An air bellows runs along each digit of a training glove. Its inlet end needs a rigid holder that takes the bellows' thrust into the cloth. Datum: top of the cloth, midway between the fastener's prongs; X points to the fingertip, Z up.

- Bellows neck: 9.4 mm diameter, along X at Z = 13.5, pressed in from +Y and held there. Its first fold, 18 mm across, begins at X = 3.5.
- Inlet collar: 12.4 mm diameter, bearing at X = -3.3.
- Keeper from below: two prongs 2.6 mm wide along X, outer faces at Y = ±4. Their 0.5 mm catches hook at Z = 3.2, their heads reach Z = 4.6, and they spring inward.
- Thrust: 24 N toward -X under pressure; 9 N toward +X under suction.
- Indoor use, near skin. 150,000 a year.

The 24 N acts 13.5 mm above the cloth, so pressure tips the part backward. A heel 14 mm wide and 2 mm thick reaches to X = -12, which limits the lift on the prongs to 24 x 13.5 / 12 = 27 N. The heel bends over 8.7 mm: 27 x 8.7 / 9.3 mm³ = 25 MPa, which acetal carries. Suction tips the part forward over the sole's front edge at X = 3.3, and lifts harder: 9 x 13.5 / 3.3 = 37 N. The two catches overlap their ledges by 0.4 x 2.6 mm each, so they bear 18 MPa, which acetal carries too. Acetal also suits the springing latch.

Above the heel stands a hook, 6.6 mm along X and open to +Y. Its lower lip is a thin pawl. The neck presses it down on the way in, and the pawl then butts against the neck. A 12.4 mm ring boss round the neck gives the first fold and the inlet collar a face to bear on.

The part is injection moulded, parted through its middle web. Both faces are cored out to that 2.6 mm web, leaving 1.5 mm rims. Holes in the sole and windows in the web receive the prongs. The holes run along Z, so the mould needs a slide from below for them.

The model, in CadQuery:

```python
"""Root anchor. The first clip of a digit takes the whole thrust of its bellows on a boss: 24 N lift its keeper with 27 N, over the heel, which bends at 25 MPa."""

import math
import cadquery as cq

CORE_DRAFT = 0.6
NECK_D = 9.4
AXIS_H = 13.5
COLLAR_D = 12.4
CLIP_L, CLIP_W, CLIP_RIM, CLIP_WEB, CLIP_SOLE, CLIP_FOOT_H, HOOK_END = 6.6, 18, 1.5, 2.6, 2, 6.5, 6
PAWL_T, PAWL_LEG, PAWL_CATCH, PAWL_GAP = 0.8, 0.8, 1.3, 1.5  # it holds a neck against 6 N or more; a splayed finger pushes with 1.3 N
PRONG_Y, PRONG_T, PRONG_CATCH, PRONG_HEAD, PRONG_PLAY, LEDGE = 4, 1, 0.5, 1.4, 0.1, 3.2  # the keeper's two prongs snap onto ledges in the clip, at 3% of strain
FLANGE_W = 14
ANCHOR_HEEL = 12
PRONG_ROOM = PRONG_Y - PRONG_T - PRONG_CATCH - 2 * PRONG_PLAY  # how far in a prong can bend


def prong_holes():
    return (
        cq.Workplane("XY")
        .polarArray(PRONG_ROOM, 90, 360, 2)
        .box(PRONG_Y + PRONG_PLAY - PRONG_ROOM, CLIP_WEB + 2 * PRONG_PLAY, LEDGE, centered=(False, True, False))
    )


def pawl_tip(radius):
    """Where a pawl's end butts on a neck, from the neck's middle."""
    return cq.Vector(math.sqrt(radius ** 2 - (radius - PAWL_CATCH) ** 2) + 0.1, PAWL_CATCH - radius)


def clip_body(boss_d=0):
    """A hook on a wedge foot, open to +Y. The wedge's rim is a pawl: the neck of the bellows presses it down going in, and butts on its end after;
    the web under it is its stop."""
    half, neck = CLIP_W / 2, NECK_D / 2
    axis = cq.Vector(0, AXIS_H)
    toe, knee, tip = cq.Vector(half + 0.5, 0), cq.Vector(half, CLIP_FOOT_H), pawl_tip(neck) + axis
    along = (tip - knee).normalized()
    under = cq.Vector(-along.y, along.x)

    def inside(gap):
        """A line so far inside the pawl and its leg, from the tip to the sole."""
        down, back = PAWL_T + gap, PAWL_LEG + gap
        corner = knee + under * down + along * ((back + under.x * down) / -along.x)
        return [tip + under * down, corner, cq.Vector(corner.x + 0.25, CLIP_SOLE)]

    hook = (HOOK_END, AXIS_H + math.sqrt(half ** 2 - HOOK_END ** 2))
    lip = cq.Vector(PAWL_GAP, 0.2 - neck)
    outline = cq.Face.makeFromWires(
        cq.Workplane("XY")
        .polyline([(0, AXIS_H + neck), (3, AXIS_H + neck), (HOOK_END, AXIS_H + neck + 0.5), hook])
        .threePointArc((0, AXIS_H + half), (-half, AXIS_H))
        .polyline(
            [(-half, 0), toe, knee, tip, *inside(0), *inside(PAWL_GAP)[::-1], axis + lip, axis + lip.normalized() * neck],
            includeCurrent=True,
        )
        .threePointArc((-neck, AXIS_H), (0, AXIS_H + neck))
        .close()
        .val()
    )
    corners = [min(outline.Vertices(), key=lambda v: (v.Center() - corner).Length) for corner in inside(0)[1:]]
    rim = outline.fillet2D(0.5, corners).outerWire()
    drafted = rim.offset2D(-CLIP_L / 2 * math.tan(math.radians(CORE_DRAFT)), "intersection")[0]
    side = cq.Solid.makeLoft([rim, drafted.moved(cq.Location((0, 0, CLIP_L / 2)))])

    # cored out from both faces, to a web
    inner = half - CLIP_RIM
    hook = (inner * math.cos(math.radians(35)), AXIS_H + inner * math.sin(math.radians(35)))
    pocket = (
        cq.Workplane("YZ", origin=(CLIP_WEB / 2, 0, 0))
        .polyline([(-inner, AXIS_H), (-inner, CLIP_SOLE), *inside(0.7 * PAWL_GAP)[::-1], (0, AXIS_H), (HOOK_END + 1, AXIS_H + 2), hook])
        .threePointArc((0, AXIS_H + inner), (-inner, AXIS_H))
        .close()
        .extrude(CLIP_L)
        .edges("|X").edges("<Z").edges("<Y")
        .fillet(0.6)
    )
    if boss_d:
        pocket = pocket.cut(cq.Workplane("YZ", origin=(0, 0, AXIS_H)).circle(boss_d / 2).extrude(2 * CLIP_L))

    # windows in the web for the prongs' heads
    windows = (
        cq.Workplane("XY", origin=(0, 0, LEDGE))
        .polarArray(PRONG_ROOM, 90, 360, 2)
        .box(PRONG_Y + PRONG_CATCH + 0.3 - PRONG_ROOM, CLIP_L, PRONG_HEAD + 0.2, centered=(False, True, False))
    )
    return (
        cq.Workplane(obj=side.moved(cq.Plane.named("YZ").location))
        .cut(pocket)
        .mirror("YZ", union=True)
        .cut(prong_holes())
        .cut(windows)
    )


heel = (
    cq.Workplane("ZY", origin=(-CLIP_WEB, 0, CLIP_SOLE / 2))
    .rect(CLIP_SOLE, FLANGE_W)
    .extrude(ANCHOR_HEEL - CLIP_WEB, taper=CORE_DRAFT)
    .faces("<X").edges("|Z")
    .fillet(1.5)
)
# the heel's underside runs on from the clip's drafted sole
reach = 2 * ANCHOR_HEEL
below = (
    cq.Workplane("XZ")
    .polyline([(0, 0), (-reach, reach * math.tan(math.radians(CORE_DRAFT))), (-reach, -1), (0, -1)])
    .close()
    .extrude(FLANGE_W, both=True)
)

result = heel.cut(below).union(clip_body(COLLAR_D))
```
